A network chip gives off 2 W, which must reach the case's cover above it. This part carries the heat across most of that distance.

From the chip's top face, 10 x 10 mm, it is 14.4 mm up to the seat: a bare aluminium rib with a flat 5.2 mm wide, running over the chip's centre. The rib has two M3 threads, 17 mm apart along it and centred on the chip, 6.8 mm deep. Screws come from below; they are countersunk ones with a low head, 5.5 mm across and 1.25 mm high.

A soft pad, 10 x 10 x 3 mm, goes between this part and the chip; it works properly when squeezed by 10 to 25 %. No screw head may touch the pad or stand below the part's lower face. The drop through this part should be a few kelvin at most. Needed: 4,000 a year, and as little machining as possible.

The pad wants a gap of 2.25 to 2.7 mm, which leaves 11.7 to 12.15 mm for this part. Square aluminium bar of 12 mm fits that directly, so no face needs milling: 6063-T6 is sawn to length, drilled and tumbled. The pad then sits at 2.4 mm, a squeeze of 20 %.

The length is 26 mm. With the screws 17 mm apart, their 5.5 mm heads stay 0.75 mm outside the chip's 10 mm square, and 1.75 mm of metal remains beyond each head. The heads are countersunk into the lower face, and 3.4 mm holes clear the threads. Only the low head ends flush there: a usual M3 countersunk head, up to 1.65 mm high, would stand 0.4 mm out. An 18 mm screw puts 6 mm into the rib.

Even if all the heat went up a column of only 10 x 5.2 mm, the drop would be 2 x 0.012 / (200 x 0.01 x 0.0052) = 2.3 K. The part stays uncoated, and a film of paste fills the joint at the rib.

CAD program (CadQuery, mm):

```python
"""Heat block. It hangs under the cover's middle rib, on bare metal with a film of paste.
z = 0 is its lower face, 2.4 above the chip's top face."""

import cadquery as cq

M3_CLEAR = 3.4
CSK_D = 5.5
BLOCK_W = 12
BLOCK_L = 26
BLOCK_SCREWS = (-8.5, 8.5)

block = (
    cq.Workplane("XY")
    .box(BLOCK_L, BLOCK_W, BLOCK_W, centered=(True, True, False))
    .faces("<Z")
    .workplane()
    .pushPoints([(x, 0) for x in BLOCK_SCREWS])
    .cskHole(M3_CLEAR, CSK_D, 90)
)

result = block
```
